Two 12.4 kg batteries, each 152 x 344 x 104 mm, stand side by side between two flat plates 120 mm apart. Supports are wanted that hold them off both plates.

- Gap above and below each battery: 8 mm.
- Cooling air is blown through these gaps, so the supports may cover no more than a fifth of a battery's underside.
- Below, a seal round a hole in the plate bears each battery's inner side. Each also has two supports, centred 125 mm ahead of and behind its middle and 29 mm from its outer long edge. Six more press from above, two of them shared by both batteries.
- They take up tolerance and slight swelling, and must not scratch the cases.
- They stay on the plates when a battery is lifted out.
- 600 a year, all alike.

Something soft that is always squeezed can hold the batteries and take up their tolerance at once. I choose closed-cell foam, which does not soak up water, 10 mm thick. In the 8 mm gap it is compressed by a fifth, so it keeps pressing if a case is a little low and gives if one swells.

Each pad is 44 x 60 mm. Two of them cover 5,280 mm² of the 52,300 mm² underside, about a tenth, half of what is allowed. Even if two pads bore all of the battery's 122 N, that would be 23 kPa, a light load for such foam. The 44 mm side lies across the battery, which keeps the pad nearly 7 mm inside its long edge.

One simple outline at 600 a year suits a steel-rule die. The corners are rounded to 6 mm so that they do not peel, and contact adhesive holds one face to the plate.

CAD program (FreeCAD, mm):

```python
"""Pack pad."""

import FreeCAD as App
import Part
from FreeCAD import Vector

PAD, PAD_CORNER, PAD_FREE = (44, 60), 6, 10  # soft closed-cell foam, squeezed by a fifth


def make_pack_pad():
    length, width = PAD
    pad = Part.makeBox(length, width, PAD_FREE, Vector(-length / 2, -width / 2, 0))
    corners = [
        e for e in pad.Edges
        if abs(e.BoundBox.ZLength - PAD_FREE) < 1e-3
    ]
    return pad.makeFillet(PAD_CORNER, corners)


result = make_pack_pad()
Part.show(result)
```
